A rod pulls on the forked tail of an aluminium forearm, with 20 kN at rest and 67 kN at peak. Its bearing sits on a fixed 40 mm shaft between the fork's cheeks. We want a part for each cheek that carries the shaft's end, keeps the shaft in place and holds the bearing's inner ring in the middle.

From the fork's centre plane: the inner ring ends at 14 mm, followed by a shim of nominally 0.5 mm, which is picked from 0.1 to 1 mm at assembly to set the bearing. The cheek runs from 27 to 50 mm and is bored 52. The shaft ends at 47 mm. The cheek's outer face is a flat of 100 mm with six M6 threads, 14 deep, on an 82 circle. Two per robot, 600 a year.

Half the peak, 33.5 kN, passes from shaft to cheek. Straight on the aluminium the 40 mm shaft, which ends 3 mm inside the cheek's outer face, would press with 33,500 / (40 × 20) = 42 MPa; a steel spigot of 52 brings that down to 33,500 / (52 × 23) = 28 MPa and also does the other two jobs.

The cap is turned from C45. Its spigot is 51.96 mm across and 35.5 long, so it reaches through the cheek to the shim and locates the inner ring. It is bored 40.04 for the shaft, which leaves a wall of 6 mm. The bore ends 0.3 mm beyond the shaft, so the shaft never keeps the spigot off the shim.

A flange of 100 by 8 mm covers the cheek's flat and closes the shaft's end. Six 6.6 mm holes take M6 screws. They only hold the cap in; the spigot takes the pull.

CAD program (build123d, mm):

```python
"""Tail cap. z = 0 is the cheek's outer face, 50 mm from the fork's centre plane; z points away from that plane."""

from collections import defaultdict, namedtuple
from math import cos, radians, sin
from build123d import *

LEAD_IN = 0.8
SLIP = 0.04
SHORT = 0.3
PITCH = {3: 0.5, 4: 0.7, 5: 0.8, 6: 1, 8: 1.25, 10: 1.5, 12: 1.75, 14: 2, 16: 2, 20: 2.5}
TAP_DRILL = {3: 2.5, 4: 3.3, 5: 4.2, 6: 5, 8: 6.8, 10: 8.5, 12: 10.2, 14: 12, 16: 14, 20: 17.5}
CLEAR = {3: 3.4, 4: 4.5, 5: 5.5, 6: 6.6, 8: 9, 10: 11, 12: 13.5, 14: 15.5, 16: 17.5, 20: 22}
Ring = namedtuple("Ring", "bore d width")
ROD_BEARING = Ring(40, 80, 28)
SHIM_40 = Ring(40, 50, 0.5)
TAIL_OUTER = 50
PLATE_D = 52
TAIL_CAP = (100, 8)


def polar(r, angle):
    return r * cos(radians(angle)), r * sin(radians(angle))


def circle_of(count, d, first=0):
    return [polar(d / 2, first + 360 * k / count) for k in range(count)]


def level(z, x=0, y=0, way=1):
    """A plane that looks up, or down."""
    return Plane((x, y, z), x_dir=(1, 0, 0), z_dir=(0, 0, way))


def outline(*corners):
    """A polygon whose corners (u, v, radius) are rounded."""
    with BuildSketch() as sketch:
        Polygon(*[c[:2] for c in corners], align=None)
        for u, v, r in (c for c in corners if len(c) == 3):
            fillet(sketch.vertices().sort_by_distance((u, v, 0))[0], r)
    return sketch.face()


Cut = namedtuple("Cut", "kind plane d depth spots inner edge", defaults=(((0, 0),), 0, 0))


def drilled_depth(cut):
    return cut.depth + 3 * PITCH[cut.d] if cut.kind == "tap" else cut.depth + 2 * (cut.kind == "ream")


def machine(*cuts):
    """Takes machined features out of the part that is being built."""
    tools = defaultdict(list)
    for cut in cuts:
        r = cut.d / 2
        mouth = [*dict.fromkeys([(r, -cut.edge), (r + cut.edge, 0), (r + cut.edge, cut.inner)])] if cut.edge else [(r, cut.inner)]
        if cut.kind == "face":
            section = [(cut.inner / 2, 0), (r, 0), (r, cut.depth), (cut.inner / 2, cut.depth)]
        elif cut.kind == "bore":
            section = [(0, -cut.depth), (r, -cut.depth), (r, -LEAD_IN), (r + LEAD_IN, 0), (0, 0)]
        elif cut.kind == "bevel":
            section = [(r - cut.depth, 0), (r + 1, -cut.depth - 1), (r + 1, 0)]
        elif cut.kind == "rim":
            section = [(r - cut.depth, 0), (r + cut.depth, -2 * cut.depth), (r + cut.depth, 0)]
        elif cut.kind == "blind":
            section = [(0, -cut.depth - 0.6 * r), (r, -cut.depth), (r, cut.inner), (0, cut.inner)]
        elif cut.kind in ("tap", "ream"):
            core, floor = (TAP_DRILL[cut.d] if cut.kind == "tap" else cut.d - 0.2) / 2, -drilled_depth(cut)
            mouth = mouth if cut.kind == "tap" else [(r, -LEAD_IN), (r + LEAD_IN, 0)]
            section = [(0, floor), (core, floor), (core, -cut.depth), (r, -cut.depth), *mouth, (0, cut.inner)]
        elif cut.kind == "relief":
            section = [(0, -cut.depth), (r, -cut.depth), (r, 0), (0, 0)]
        else:
            section = [(0, -cut.depth), (r, -cut.depth), *mouth, (0, cut.inner)]
        tool = Solid.revolve(Plane.XZ * outline(*section), 360, Axis.Z)
        tools[cut.kind] += [cut.plane.location * Pos(*spot) * tool for spot in cut.spots]
    for alike in tools.values():
        add(alike, mode=Mode.SUBTRACT)


Turned = namedtuple("Turned", "start outside inside edge", defaults=((), LEAD_IN))


def flank(shape, inside=False, bridged=False):
    """The corners (radius, z) of one side of a turned shape. Edges that stand out are chamfered, except at grooves and screw holes."""
    steps, out = (shape.inside, -1) if inside else (shape.outside, 1)
    sizes = [d for d, _ in steps]
    hull = sizes if inside else [min(max(sizes[:k + 1]), max(sizes[k:])) for k in range(len(sizes))]
    levels, corners = [shape.start] + [z for _, z in steps], []
    for k, d in enumerate(hull if bridged else sizes):
        for z, other, way in ((levels[k], k - 1, 1), (levels[k + 1], k + 1, -1)):
            rise = out * (d - hull[other]) / 2 if 0 <= other < len(sizes) else d
            edge = min(shape.edge, rise / 2) if d > 15 * inside and rise > 0.5 and d == hull[k] else 0
            high, long = (rise, 2 * rise) if edge and inside and rise < 1 else (edge, edge)  # a small step in a bore is a ramp
            corners += [(d / 2 - out * high, z), (d / 2, z + way * long)][::way] if edge else [(d / 2, z)]
    return [c for c, before in zip(corners, [None] + corners) if c != before]


def turn(shape):
    """Adds a turned shape to the part that is being built."""
    bore = flank(shape, inside=True) if shape.inside else [(0, shape.start), (0, shape.outside[-1][1])]
    revolve(Plane.XZ * outline(*flank(shape), *bore[::-1]), Axis.Z)


def turned_piece(shape, *cuts):
    with BuildPart() as part:
        turn(shape)
        machine(*cuts)
    return part.part


TAIL_SCREWS = circle_of(6, 82, 30)
TAIL_SHAFT_HALF = TAIL_OUTER - 3


def cap(size, spigot, reach, shaft, floor):
    """A flange on z = 0, with a spigot that is bored for the shaft."""
    return Turned(SHIM_40.width - reach, [(spigot - SLIP, 0), size], [(shaft + SLIP, floor), (0, size[1])])


TAIL_CAP_SHAPE = cap(TAIL_CAP, PLATE_D, TAIL_OUTER - ROD_BEARING.width / 2, ROD_BEARING.bore, TAIL_SHAFT_HALF + SHORT - TAIL_OUTER)
TAIL_CAP_HOLES = [Cut("drill", level(TAIL_CAP[1]), CLEAR[6], TAIL_CAP[1], TAIL_SCREWS)]

result = turned_piece(TAIL_CAP_SHAPE, *TAIL_CAP_HOLES)
```
